Behind each rubber bumper of a guide robot, the thin body shell needs backing. One design serves both ends. Datum: the floor under the robot's centre, y toward the bumper.

- Base plate: underside z = 100, M5 threads at x = ±70 and ±160, y = 243.
- Shell: at z = 80 its inside lies at y = 322 in the middle and 295 at x = ±216, nearly an arc. The bumper covers z = 52 to 86.
- Casters swivel about x = ±208, y = 224, sweeping radius 34 above z = 80. Their plates, 60 square, lie under the base plate.
- Two floor sensors, 44 x 16 x 16, look down from z = 80 at x = ±165, y = 288, with M3 threads 28 apart along x.
- Sensor leads pass down at x = ±45, y = 272.
- Keys reach up to screws at x = ±20, y = 275; screw tips may poke through the plate at x = ±146, y = 246.

Driving against a wall, the robot pushes with 330 N. 40 a year.

The push arrives at bumper height and must reach the base plate about 20 higher. A Z-shaped fold in 2 mm aluminium does that: a flange under the plate, a short web, and a shelf at z = 80 whose curved edge follows the shell. That edge is a single arc and the shell is not quite one, so the play is 0.5 in the middle, about 2.4 near x = ±170 and under 1 at the ends; the shell gives by that much before the shelf backs it.

The shelf takes the push edge-on. The web bends: 330 N x 18 mm over a section 344 x 2 gives 5,940/229 = 26 MPa, well within this alloy.

The shelf is 430 wide, to back most of the bumper and reach both sensors. Flange and web are only 344 wide, and the shelf's wings start at y = 268, so the casters swing freely.

The sensors hang under the wings by M3 screws from above. Holes of 14 pass the leads, with room for a grommet. Holes of 12 let the keys through, and holes of 8 clear the screw tips. Only one end needs each of these last two, but a single blank is simpler than two.

The part in CadQuery (millimetres):

```python
"""Bumper bar. The rear one; the edge of its shelf backs the hem behind the bumper, and two cliff sensors hang under it."""

import math
import cadquery as cq

ROWS = [(0, 322, 325), (150, 324, 325), (250, 321, 321), (340, 309, 310), (405, 294, 296), (520, 264, 264), (650, 235, 228),
        (800, 216, 200), (1000, 202, 178), (1200, 192, 163), (1330, 185, 156), (1520, 176, 149)]
WALL = 3
DRAFT = 3  # of the formed shells at their side seams
SHEET, BEND_R, FLANGE, FLANGE_HOLE = 2, 2, 24, 15
CLEAR = {3: 3.4, 4: 4.5, 5: 5.5, 6: 6.6, 8: 9, 10: 10.5}
PLATE_Z = 100
BAR_W, BAR_WEB_W, BAR_WEB_Y, BAR_WING_Y, BAR_Z, BAR_SCREW_X, BAR_PLAY = 430, 344, 258, 268, 80, (70, 160), 0.5
BAR_WAY = (45, 272)
BAR_WAY_D = 14
BATTERY = (260, 190, 165)
HOLDER_SCREW_Y = (-246, -140)
HOLDER_PLAY = 1
DOCK_SCREWS = [(-20, 275), (20, 275)]
CLIFF_AT = (165, 288)
CLIFF_HOLES = [(-14, 0), (14, 0)]
HANDS = (-1, 1)


def slopes(i):
    """The slope at each row of a natural spline through column i."""
    h = [b[0] - a[0] for a, b in zip(ROWS, ROWS[1:])]
    rate = [(b[i] - a[i]) / step for a, b, step in zip(ROWS, ROWS[1:], h)]
    m = [0] * len(ROWS)
    for _ in range(40):
        inner = [(h[k] * (3 * rate[k - 1] - m[k - 1]) + h[k - 1] * (3 * rate[k] - m[k + 1])) / (2 * (h[k - 1] + h[k])) for k in range(1, len(h))]
        m = [(3 * rate[0] - m[1]) / 2, *inner, (3 * rate[-1] - m[-2]) / 2]
    return m


def girth(z):
    """Half width and half depth of the skin at height z."""
    k = min(max(sum(r[0] <= z for r in ROWS) - 1, 0), len(ROWS) - 2)
    h = ROWS[k + 1][0] - ROWS[k][0]
    t = (z - ROWS[k][0]) / h
    return [(1 + 2 * t) * (1 - t) ** 2 * ROWS[k][i] + t * (1 - t) ** 2 * h * slopes(i)[k]
            + t * t * (3 - 2 * t) * ROWS[k + 1][i] + t * t * (t - 1) * h * slopes(i)[k + 1] for i in (1, 2)]


def level(x, y, z):
    """Zero on the front half of the skin, negative inside: a rounded square with crowned faces and drafted sides."""
    a, b = girth(z)
    u, v = abs(x) / a, -y / b
    lean = 5 * math.tan(math.radians(DRAFT)) * b / a
    return (u ** 2 + u ** 8) / 2 + lean * v + (1 - lean) * v ** 4 - 1


def root(f, low, high):
    """Where f, rising from low to high, passes zero."""
    for _ in range(32):
        mid = (low + high) / 2
        low, high = (mid, high) if f(mid) < 0 else (low, mid)
    return low


def normal(x, y, z):
    steps = ((0.01, 0, 0), (0, 0.01, 0), (0, 0, 0.01))
    return cq.Vector(*(level(x + i, y + j, z + k) - level(x - i, y - j, z - k) for i, j, k in steps)).normalized()


def on_front(x, z, offset=0):
    """The point of the front skin at x, z, moved out by offset."""
    y = -root(lambda d: level(x, -d, z), 0, 400)
    return cq.Vector(x, y, z) + normal(x, y, z) * offset


def both(points):
    """Points and their mirror images across the centre plane."""
    return [(hand * x, y) for hand in HANDS for x, y in points]


def about(centre, points):
    return [(centre[0] + x, centre[1] + y) for x, y in points]


def drill(z, points, d, depth=SHEET):
    """Cutters for round holes from height z upwards."""
    return cq.Workplane("XY", origin=(0, 0, z)).pushPoints(points).circle(d / 2).extrude(depth)


def edges_at(*points):
    """Selects the bend edges whose middles lie at these y, z."""
    first, second = (cq.selectors.NearestToPointSelector((0, y, z)) for y, z in points)
    return first + second


HOLDER_X = BATTERY[0] / 2 + HOLDER_PLAY
HOLDER_SCREWS = both([(HOLDER_X + FLANGE_HOLE, y) for y in HOLDER_SCREW_Y])
BAR_SCREWS = both([(x, BAR_WEB_Y - FLANGE_HOLE) for x in BAR_SCREW_X])
CLIFF_SCREWS = both(about(CLIFF_AT, CLIFF_HOLES))

half, top = BAR_W / 2, PLATE_Z - SHEET
tip, apex = (round(-on_front(x, BAR_Z, -WALL - BAR_PLAY).y, 1) for x in (half + 2, 0))

# the bent strip: flange, web and shelf
bar = (
    cq.Workplane("YZ", origin=(-half, 0, 0))
    .polyline([
        (BAR_WEB_Y - FLANGE, top), (BAR_WEB_Y - SHEET, top), (BAR_WEB_Y - SHEET, BAR_Z), (apex + 5, BAR_Z),
        (apex + 5, BAR_Z + SHEET), (BAR_WEB_Y, BAR_Z + SHEET), (BAR_WEB_Y, PLATE_Z), (BAR_WEB_Y - FLANGE, PLATE_Z),
    ])
    .close()
    .extrude(BAR_W)
    .edges(edges_at((BAR_WEB_Y - SHEET, top), (BAR_WEB_Y, BAR_Z + SHEET)))
    .fillet(BEND_R)
    .edges(edges_at((BAR_WEB_Y, PLATE_Z), (BAR_WEB_Y - SHEET, BAR_Z)))
    .fillet(BEND_R + SHEET)
)

# the curved edge of the shelf
beyond = (
    cq.Workplane("XY", origin=(0, 0, BAR_Z))
    .moveTo(-half, tip)
    .threePointArc((0, apex), (half, tip))
    .lineTo(half, apex + 9)
    .lineTo(-half, apex + 9)
    .close()
    .extrude(SHEET)
)

casters = (
    cq.Workplane("XY", origin=(0, 0, BAR_Z))
    .pushPoints(both([((BAR_WEB_W / 2 + BAR_W) / 2, BAR_WING_Y / 2)]))
    .rect(BAR_W - BAR_WEB_W / 2, BAR_WING_Y)
    .extrude(PLATE_Z - BAR_Z)
)

result = (
    bar.cut(beyond)
    .cut(casters)  # room for the casters
    .cut(drill(BAR_Z, CLIFF_SCREWS, CLEAR[3]))
    .cut(drill(BAR_Z, both([BAR_WAY]), BAR_WAY_D))
    .cut(drill(top, BAR_SCREWS, CLEAR[5]))
    .cut(drill(top, [(x, -y) for x, y in HOLDER_SCREWS[::2]], 8))  # room for the tips of the battery holder's screws
    .cut(drill(BAR_Z, DOCK_SCREWS, 12))  # a key reaches the dock's screws through these
)
```
